The head shaft of a chip conveyor takes torque from a chain at its left end and drives the belt by two sprockets.

Positions from the casing's middle, left negative:
- belt sprockets: bore 25 H7, hubs and teeth from 157 to 197 mm on both sides, pull at ±189.5, pitch radius 38.1 (least arm 33). They must not creep inward, and their teeth must line up;
- bearings: bore 25, self-aligning, inner rings from 231 to 265 on both sides, centred at ±245.5;
- torque limiter: bore 25, from −271 to −333, with its chain at −296.6, pulling upward at 64.8 mm radius;
- all three hubs have keyways for 8 × 7 keys to DIN 6885.

Normal torque stays under 65 N m, but 120 must be borne when the limiter sticks. The belt pulls level, either way round. Coolant reaches the middle; 5.4 rpm.

Everything on the shaft has a 25 mm bore, so the ends are 25 and the question is how to locate the sprockets. I leave the middle at 30 mm, the size of the bright bar, from −157 to 157. Its shoulders stop both hubs and no spacers are needed. C45 turns well and is strong enough as bought.

At 120 N m the chain pulls 1.85 kN and each sprocket up to 1.8 kN. At the left sprocket this makes about 130 N m of bending, and with the torque some 110 MPa in the plain section. Even doubled for the keyway it stays well below yield.

The keyways are 8 mm wide and 4 deep. The limiter's is 56 mm long, the sprockets' 32 each, as each of those passes half the torque. All three lie on one line, which also aligns the teeth. The shoulders have 0.8 mm radii. The shaft runs from −335 to 268, with centre holes for turning.

The part in CadQuery (millimetres):

```python
"""Head shaft. Bright bar with a long journal at each end, for sprocket, bearing and limiter. Origin: on its axis, in the casing's middle."""

import math
import cadquery as cq

SIDES = (-1, 1)
EDGE = 0.5
WING_X = 174.5
WING_T = 2
LEAF_GAP = 0.2
ROLLER_W = 16
ROLLER_GAP = 0.3
FLANGE_T = 2.5
ROLLER_X = WING_X + 2 * WING_T + LEAF_GAP + ROLLER_GAP + FLANGE_T + ROLLER_W / 2
TOOTH_W = 15
HUB_L = 25
CHAMFER = 1
SHAFT_D, SHAFT_PLAY, SHAFT_X, SHAFT_BODY_D, SHOULDER_R, CENTRE_HOLE = 25, 0.02, (-335, 268), 30, 0.8, 5
JOURNAL_R = (SHAFT_D - SHAFT_PLAY) / 2
SHOULDER_X = ROLLER_X - TOOTH_W / 2 - HUB_L  # the sprockets' hubs stop here
KEY_25 = (8, 7, 4, 3.3)
SPROCKET_KEY_L = 32
LIMITER_KEY_L = 56
SPROCKET_KEY_X = ROLLER_X - HUB_L / 2
LIMITER_X = -271
LIMITER_L = 62
LIMITER_KEY_X = LIMITER_X - LIMITER_L / 2
SHAFT_KEYS = [(LIMITER_KEY_X, LIMITER_KEY_L), (-SPROCKET_KEY_X, SPROCKET_KEY_L), (SPROCKET_KEY_X, SPROCKET_KEY_L)]


def across(x=0.0):
    """The plane of (y, z) at that x."""
    return cq.Workplane("YZ", origin=(x, 0, 0))


journals = (
    across(SHAFT_X[0])
    .circle(JOURNAL_R)
    .extrude(SHAFT_X[1] - SHAFT_X[0])
    .faces("<X or >X")
    .edges()
    .chamfer(CHAMFER)
)

part = (
    across(-SHOULDER_X)
    .circle(SHAFT_BODY_D / 2)
    .extrude(2 * SHOULDER_X)
    .faces("<X or >X")
    .edges()
    .chamfer(EDGE)
    .union(journals)
)

# The roots of the journals, at the shoulders
part = (
    part.edges("%CIRCLE")
    .filter(lambda e: abs(e.radius() - JOURNAL_R) < 1e-4 and abs(abs(e.Center().x) - SHOULDER_X) < 1e-3)
    .fillet(SHOULDER_R)
)

centre_depth = CENTRE_HOLE / 2 / math.tan(math.radians(30))
for x, side in zip(SHAFT_X, SIDES):
    centre = cq.Solid.makeCone(CENTRE_HOLE / 2, 0, centre_depth, cq.Vector(x, 0, 0), cq.Vector(-side, 0, 0))
    part = part.cut(cq.Workplane(obj=centre))

for x, length in SHAFT_KEYS:  # DIN 6885 keyways
    keyway = (
        cq.Workplane("XY", origin=(x, 0, SHAFT_D / 2 - KEY_25[2]))
        .slot2D(length, KEY_25[0])
        .extrude(KEY_25[1])
    )
    part = part.cut(keyway)

result = part
```
